Above a slotted vent band sits a small upper roof. Its bars cross this rail on their way down from the ridge or a corner rafter to the eave, and the panels pass over without touching it.

Positions are from mid-rail; heights are from the 26° plane of the bars' undersides.

- Three bars, at 0 and ±602, each held by an M6 bolt whose end reaches 15.5 below the plane. Each brings up to 0.18 kN.
- The vent screen's flange, fixed from below with M6 at ±201 and ±701.
- Corner brackets, fixed from below with M6 at ±775 and ±810. They carry the rail. Flange and brackets lie 26 below the plane.
- Corner rafters, which leave room out to ±835.

The rail is under the roof but in damp outside air, and nobody can reach inside it once built. Make it suit 10,000 a year.

Nothing has to be stopped or hooked here, so a plain stock tube will do: 50 x 25 mm with a 1.2 mm wall, sawn to 1,659 mm and drilled. That leaves 6 mm to the rafter at each end. The strip is galvanised before it becomes tube, so the inside, which no paint reaches, has zinc too. Powder coat goes on the outside.

Taking all three bars at 0.18 kN and the brackets as supports, the middle sees 0.27 x 792 - 0.18 x 602 = 105 Nm. At the bolt hole there the tube has about 1,300 mm³, which gives 81 MPa.

The 25 mm depth also leaves the bars' bolts 9 mm above the tube's floor.

Every bolt goes into a rivet nut in a 9.1 mm hole: three on top and eight below. None below stands opposite one above, so their bodies do not meet.

The part in OpenSCAD (millimetres):

```openscad
// Long top rail.

$fn = 96;

RIDGE = 301; // half the ridge
BAY = 2 * RIDGE; // from roof bar to roof bar
PITCH = 26;
COS = cos(PITCH);
SHEET = 1.5;
RAIL_W = 50;
UPPER_RAIL = 675;
NUT_HOLE = 9.1;
NUT_HEAD = 0.6;
RAIL_H = 25;
RAIL_END = 78;
TOP_RAIL_WALL = 1.2;
CORNER_RAIL_BOLTS = [98, 133];
SCREEN_BOLTS = [-100, 400];
eps = 0.01;

function half(k) = k % 2 == 0 ? RIDGE : 0;

// Where the bars of a side stand: so many to each side, and on the long sides one in the middle.
function bars(k, count) =
    let (last = half(k) + BAY * (count - 0.5))
    [for (x = [-last : BAY : last]) x];

RAIL_UNDER = -RAIL_H - NUT_HEAD;

function screen_bolts(k) =
    [for (x = SCREEN_BOLTS) if (half(k) + x > 0) for (hand = [-1, 1]) hand * (half(k) + x)];

function rail_length(k) = 2 * (half(k) + UPPER_RAIL * COS - RAIL_END);

function under_nuts(k) = concat(
    [for (hand = [-1, 1], t = CORNER_RAIL_BOLTS) hand * (half(k) + UPPER_RAIL * COS - t)],
    screen_bolts(k)
);

k = 0;

module rounded_rect(size, r) {
    offset(r = r) offset(delta = -r) square(size, center = true);
}

module rail() {
    translate([0, 0, RAIL_UNDER + RAIL_H / 2])
        rotate([90, 0, 90])
            linear_extrude(height = rail_length(k), center = true)
                difference() {
                    rounded_rect([RAIL_W, RAIL_H], 2 * TOP_RAIL_WALL);
                    rounded_rect([RAIL_W - 2 * TOP_RAIL_WALL, RAIL_H - 2 * TOP_RAIL_WALL], TOP_RAIL_WALL);
                }
}

module top_holes() {
    for (x = bars(k, 1))
        translate([x, 0, -NUT_HEAD - 2 * SHEET])
            cylinder(d = NUT_HOLE, h = 2 * SHEET + eps);
}

module under_holes() {
    for (x = under_nuts(k))
        translate([x, 0, RAIL_UNDER - eps])
            cylinder(d = NUT_HOLE, h = 2 * SHEET + eps);
}

difference() {
    rail();
    top_holes();
    under_holes();
}
```
